This is the floor of a drone's tail. It carries electronics on top and closes a box of keels and belly below. Make 60 a year.

Datum: the rear face of the wall in front, and the centre line. That 3 mm wall has two slots, 30.2 mm wide and 3.2 high, centred 50 mm out. The belly skin meets the floor's edges at about 123 mm out at the wall, 63 at 155 mm behind it and 18 at 302, where a tail ring begins.

Below, two 3 mm keels run aft 19.5 mm out, a 3 mm cross wall is glued on from 143 to 146 mm, and a landing skid's socket bears at 175 mm. Above, two 3 mm longerons are glued on, which run from 111 mm out at the wall to the floor's edges at about 135 mm. A circuit board stands on four M3 spacers, 27 mm out, at 59 and 105 mm. A motor controller, 32 mm wide and 60 long, is centred at 209 mm and held by two 3.6 mm cable ties. Smaller units are taped down on both sides.

Touchdown puts 170 N up through the skid; the pusher propeller adds 60 N forward at the tail ring.

Skid and pusher load this floor mostly in its own plane, as the lid of the box that the keels and the belly form. What counts is a continuous glued edge, not thickness. I laser-cut it from 3 mm plywood: the curved edge costs nothing extra, and the sheet glues directly to skin, keels and ring. It is varnished elsewhere. The laser leaves the edge square, so only its lower corner touches the sloping belly: a fillet of thickened epoxy must fill the wedge above it, about 9 mm wide at the front and 3 mm at the tail.

The outline follows the belly from about 123 mm each side at the front to 18 mm at the tail. Two tabs, 30 mm wide, enter the front wall.

Four 3.4 mm holes take the spacers' screws from below. Four slots, 3 x 6 mm, stand 16.5 mm out at 201 and 227 mm, so that the ties pull down close beside the controller.

Four long holes save weight. None is wider than 28 mm, so all lie between the keels, whose inner faces are 36 mm apart, and no glue line is cut. The sheet stays whole from 107 to 198 mm, over the cross wall and the skid.

The model, in FreeCAD:

```python
"""Avionics tray. Its edges follow the belly and are bonded to it.

x = 0 is the centre line, y runs aft from the drone's nose, and z up from the plane where the upper and lower skins part.
The rear face of the wall in front is y = 585, and the floor's underside is z = -22.
"""

import math
import FreeCAD as App
import Part
from FreeCAD import Vector

SKIN = 0.7
BOND, GLUE = 0.08, 0.1  # half the bond line between two skins; the bond line under a skin
INSIDE = SKIN + GLUE
EDGE_LAND = 0.45  # each skin's thickness at the trailing edge
PLY = 3
M3_CLEAR = 3.4
BODY_STEP = 25
BODY_ROWS = [(0, 975, 65, 69), (8, 912, 63, 68), (24, 830, 59, 64), (50, 774, 52, 57), (85, 734, 44, 47), (125, 708, 37, 36),
             (166, 692, 33, 29), (200, 684, 31, 25), (228, 681, 30, 23), (248, 685, 29, 22), (262, 692, 28, 22)]
ROOT_X = 200
POD_FORM = {1: (0.5, 0.35), -1: (0.5, 0.2)}  # power of the run-out and taper of the centre section's upper and lower side
FOIL_FORM = {1: (1.1, 0.15), -1: (0.9, 0)}  # the same for the wing, whose camber is reflexed
BULKHEAD_Y = {"Nose": 99, "Front": 185, "Middle": 476, "Rear": 582, "Tail": 728}
TRAY_Z = -22
TRAY_END = 887
TRAY_TAB = (50, 30)
STACK = [(x, y) for x in (27, -27) for y in (644, 690)]
PUSHER_ESC, PUSHER_ESC_Y, TIE_Y = (32, 60, 16), 794, (786, 812)


def cos(a):
    return math.cos(math.radians(a))


def stadium(x, y, length, width):
    r, a = width / 2, (length - width) / 2
    p = [Vector(x + dx, y + dy, TRAY_Z) for dx, dy in ((r, -a), (r, a), (0, a + r), (-r, a), (-r, -a), (0, -a - r))]
    curves = [Part.LineSegment(p[0], p[1]), Part.Arc(p[1], p[2], p[3]), Part.LineSegment(p[3], p[4]), Part.Arc(p[4], p[5], p[0])]
    return Part.Face(Part.Wire([c.toShape() for c in curves]))


def faired(rows, x):
    """The row at x on smooth curves through rows whose first value is their station."""
    k = max(0, min(len(rows) - 2, sum(r[0] <= x for r in rows) - 1))
    before, a, b, after = rows[max(k - 1, 0)], rows[k], rows[k + 1], rows[min(k + 2, len(rows) - 1)]
    h = b[0] - a[0]
    t = (x - a[0]) / h
    return [(1 + 2 * t) * (1 - t) ** 2 * a[i] + t * t * (3 - 2 * t) * b[i] + h * t * (1 - t) ** 2 * (b[i] - before[i]) / (b[0] - before[0])
            + h * t * t * (t - 1) * (after[i] - a[i]) / (after[0] - a[0]) for i in range(1, len(a))]


def body_lines(x):
    """Leading edge, trailing edge, height, depth, and how far the section has turned from the wing's into the centre's."""
    rows = [(k * BODY_STEP, *BODY_ROWS[abs(k)]) for k in range(-1, len(BODY_ROWS))]
    return (*faired(rows, abs(x)), cos(90 * min(abs(x) / ROOT_X, 1)) ** 2)


def surface_z(lines, x, y, side):
    """Height of the outside above (side 1) or below (side -1) the parting plane."""
    le, te, height, depth, pod = lines(x)
    power, taper = (w + (c - w) * pod for w, c in zip(FOIL_FORM[side], POD_FORM[side]))
    form = lambda s: math.sqrt(s) * ((1.004 - s) ** power - 0.004 ** power) * (1 - taper * s)
    s = min(max((y - le) / (te - le), 0), 1)
    return side * (BOND + (height if side > 0 else depth) * form(s) / form(1 / 3) + EDGE_LAND * math.sqrt(s))


def under_skin(lines, x, y, side, inset=INSIDE):
    """Height of what is bonded under the skin."""
    slopes = [surface_z(lines, x + dx, y + dy, side) - surface_z(lines, x - dx, y - dy, side) for dx, dy in ((0.5, 0), (0, 0.5))]
    return surface_z(lines, x, y, side) - side * inset * math.hypot(1, *slopes)


def spaced(a, b, count):
    return [a + (b - a) * k / count for k in range(count + 1)]


def half_width(y, above, below):
    """How far out the room inside the body still reaches so far above and below the parting."""
    inner, outer = 0, ROOT_X
    while outer - inner > 0.005:
        x = (inner + outer) / 2
        inner, outer = (x, outer) if under_skin(body_lines, x, y, 1) > above and under_skin(body_lines, x, y, -1) < -below else (inner, x)
    return inner


def spline(points):
    curve = Part.BSplineCurve()
    curve.interpolate(points)
    return curve.toShape()


def mirrored_outline(points):
    """The face between a curve and its mirror image across x = 0."""
    left, right = ([Vector(s * x, y, TRAY_Z) for x, y in points] for s in SIDES)
    return Part.Face(Part.Wire([spline(left), Part.makeLine(left[-1], right[-1]), spline(right[::-1]), Part.makeLine(right[0], left[0])]))


def tie_slot(x, y):
    slot = Part.makeBox(3, 6, PLY, Vector(x - 1.5, y - 3, TRAY_Z))
    return slot.makeFillet(1, [e for e in slot.Edges if e.BoundBox.ZLength > PLY / 2])


SIDES = (1, -1)

front, (tab_x, tab) = BULKHEAD_Y["Rear"] + PLY, TRAY_TAB
up = Vector(0, 0, PLY)

part = mirrored_outline([(half_width(y, 0, -TRAY_Z), y) for y in spaced(front, TRAY_END, 14)]).extrude(up)
part = part.fuse([Part.makeBox(tab, 2 * PLY, PLY, Vector(s * tab_x - tab / 2, front - PLY, TRAY_Z)) for s in SIDES]).removeSplitter()

holes = [Part.makeCylinder(M3_CLEAR / 2, PLY, Vector(x, y, TRAY_Z)) for x, y in STACK]
holes += [tie_slot(s * (PUSHER_ESC[0] / 2 + 0.5), y) for s in SIDES for y in TIE_Y]
holes += [face.extrude(up) for face in (stadium(0, 610, 34, 28), stadium(0, 667, 48, 28), stadium(0, PUSHER_ESC_Y + 5, 18, 14), stadium(0, 842, 24, 18))]

result = part.cut(holes)
Part.show(result)
```
